Each corner of a lifting platform hangs on a turning screw. This part holds the screw's bearing under the platform.

Datum: the platform's underside, on the screw's axis, z up. The aluminium floor there is 15 mm thick with a 42 mm hole. Four M4 screws come down through it on a 54 mm circle at 45° and reach z −10. The bearing is a sealed double-row type, 47 mm outside and 20.6 mm wide, lying from z −24 to −3.4. A 27 mm hub turns above it and a 27 mm collar below.

The platform presses down on the bearing with up to 2.7 kN. In an emergency stop it pulls up with 1.3 kN, and with about 3.3 kN if the drive overruns into the lower stop. The outer ring must not creep.

Room: 66 mm diameter, down to z −35; below that a motor plug stands close by. Keep the mass low, as it rides with the load. 1,200 a year, dry indoor use.

The everyday push should meet solid metal. The bearing goes in from below against a shoulder that narrows from 47 to 36 mm. The outer ring's flat face touches it only from about 41 to 45 mm: 2.7 kN on 270 mm² is 10 MPa, little for 6061-T6, and the platform backs the shoulder's outer part. The pull, 3.3 kN at most, is left to a standard 47 mm circlip in a 49.5 mm groove, with about 4 mm of metal below it: on the groove's 190 mm² wall that is under 20 MPa.

The body is 62 mm across and 30 mm deep. The M4 threads leave only 1.5 mm to the bearing seat and 2 mm to the outside; they end well above the circlip groove. A 41.96 mm spigot, 10 mm high, locates the housing in the floor, and its 36 mm bore clears the hub by 4.5 mm.

6061-T6 keeps the moving mass down. Seat and spigot are turned true to each other, and the seat is 46.98 mm for a press fit, so the ring cannot creep. Anodising leaves the fits masked.

CAD program (OpenSCAD, mm):

```openscad
// Bearing housing. Origin: the shoulder that bears on the platform. The 3204 goes in from below, between a shoulder and a circlip.

$fn = 180;

PITCH = 0.7;  // M4
EDGE = 0.5;  // lead-in chamfer
SLIP = 0.04;  // off a spigot's diameter
PLATFORM_T = 40;
TOP = 225;
UNDER = TOP - PLATFORM_T;
HOUSING_D = 62;
HOUSING_H = 30;
SPIGOT_D = 42;
SPIGOT_H = 10;
HOUSING_WAIST = 36;
HOUSING_PCD = 54;
HOUSING_M = 4;
HOUSING_TAP = 12;
BEARING_OD = 47;
BEARING_B = 20.6;
BEARING_Z = 161;
BEARING_SEAT = BEARING_OD - 0.02;  // N7 in aluminium
BEARING_TOP = BEARING_Z + BEARING_B;
CIRCLIP_GROOVE = 49.5;
CIRCLIP_SLOT = 1.85;
eps = 0.01;

// A blind tapped hole is drilled three pitches deeper than its thread.
function drill_depth(pitch, thread) = thread + 3 * pitch;

// A blind thread down from z = 0, with its core hole and drill point.
module tapped_hole(m, pitch, thread) {
    core = (m - pitch) / 2;
    depth = drill_depth(pitch, thread);
    rotate_extrude()
        polygon([
            [0, eps],
            [m / 2, eps],
            [m / 2, -thread],
            [core, -thread],
            [core, -depth],
            [0, -depth - core * tan(20)]
        ]);
}

// The turned body, with its bore, circlip groove and lead-in chamfers.
module body() {
    outer = HOUSING_D / 2;
    spigot = (SPIGOT_D - SLIP) / 2;
    waist = HOUSING_WAIST / 2;
    seat = BEARING_SEAT / 2;
    groove = CIRCLIP_GROOVE / 2;
    shoulder_z = BEARING_TOP - UNDER;
    circlip_z = BEARING_Z - UNDER;
    rotate_extrude()
        polygon([
            // outside, from the bottom up
            [outer - EDGE, -HOUSING_H],
            [outer, -HOUSING_H + EDGE],
            [outer, 0],
            [spigot, 0],
            [spigot, SPIGOT_H - EDGE],
            [spigot - EDGE, SPIGOT_H],
            // inside, from the top down
            [waist + EDGE, SPIGOT_H],
            [waist, SPIGOT_H - EDGE],
            [waist, shoulder_z],
            [seat, shoulder_z],
            [seat, circlip_z],
            [groove, circlip_z],
            [groove, circlip_z - CIRCLIP_SLOT],
            [seat, circlip_z - CIRCLIP_SLOT],
            [seat, -HOUSING_H + EDGE],
            [seat + EDGE, -HOUSING_H]
        ]);
}

difference() {
    body();
    for (k = [0:3])
        rotate([0, 0, 45 + 90 * k])
            translate([HOUSING_PCD / 2, 0, 0])
                tapped_hole(HOUSING_M, PITCH, HOUSING_TAP);
}
```
